In each forked joint of a robot's arms and neck, a servo drives one cheek while this part carries the other on a 6802 bearing (15 × 24 × 5 mm). From the cheek's outer face inwards come the 4 mm cheek with a 15 mm hole, a 1 mm gap and then the bearing; four M3 threads lie on a 26 mm circle in the cheek. The load across the axis is at most about 150 N in normal use, with slow swinging, the part must draw out by hand so that the joint can be opened, and 60 are needed a year.

The shank is 10 mm long: 4 mm of cheek, 1 mm of gap and the bearing's full 5 mm. At 14.98 mm it slides in both cheek and bearing, so it pulls out without a press, and a 0.5 mm chamfer leads it in.

A flange 34 mm across and 2.5 mm thick takes four M3 screws and stops the pin against the cheek.

Strength hardly matters. 150 N at 3.5 mm from the cheek is 525 N mm, and over the hollow section's 264 mm³ that is 2 MPa, even with the 10 mm bore.

The pin is turned from 303 stainless, so the sliding fit needs no coating, and the four holes are drilled afterwards.

The model, in build123d:

```python
"""Idler pin."""

import math
from build123d import *

CUT = Mode.SUBTRACT
CLEAR = {3: 3.4, 4: 4.5, 5: 5.5, 6: 6.6, 8: 9}
IDLER = (15, 24, 5)  # bearing 6802
PIN_FLANGE = 34
PIN_T = 2.5
PIN_PCD = 26
PIN_BORE = 10
YOKE_T = 4
YOKE_PLAY = 1


def circle_of(pcd, count=4, start=45):
    return [(pcd / 2 * math.cos(a := math.radians(start + 360 * k / count)), pcd / 2 * math.sin(a)) for k in range(count)]


def rod(plane, d, start, end, spot=(0, 0)):
    return Solid.make_cylinder(d / 2, abs(end - start), Plane(plane.from_local_coords((*spot, min(start, end))), plane.x_dir, plane.z_dir))


def holes(plane, spots, d, depth, sunk=0):
    """Drills the part in hand from a plane; sunk is the diameter of a 90 degree countersink."""
    tools = [rod(plane, d, -depth, 0, spot) for spot in spots]
    add(tools, mode=CUT)
    if sunk:
        add([Solid.make_cone(sunk / 2, 0, sunk / 2, Plane(plane.from_local_coords(spot), plane.x_dir, -plane.z_dir)) for spot in spots], mode=CUT)


def chamfered(profile):
    """The points (diameter, z) of a profile that is given by corners (diameter, z, chamfer)."""
    points = []
    for before, here, after in zip(profile[-1:] + profile[:-1], profile, profile[1:] + profile[:1]):
        corner, edge = Vector(here[0] / 2, here[1]), here[2] if len(here) > 2 else 0
        points += [corner + (Vector(p[0] / 2, p[1]) - corner).normalized() * edge for p in (before, after)] if edge else [corner]
    return [(2 * p.X, p.Y) for p in points]


def turned(profile):
    return Solid.revolve(Plane.XZ * Face(Wire.make_polygon([(d / 2, z) for d, z in chamfered(profile)])), 360, Axis.Z)


PIN_L = PIN_T + YOKE_T + YOKE_PLAY + IDLER[2]


def pin_profile():
    end = PIN_T - PIN_L
    return [(PIN_BORE, end), (IDLER[0] - 0.02, end, 0.5), (IDLER[0] - 0.02, 0), (PIN_FLANGE, 0, 0.3), (PIN_FLANGE, PIN_T, 0.3), (PIN_BORE, PIN_T)]


with BuildPart() as pin:
    add(turned(pin_profile()))
    holes(Plane.XY.offset(PIN_T), circle_of(PIN_PCD), CLEAR[3], PIN_T)

result = pin.part
```
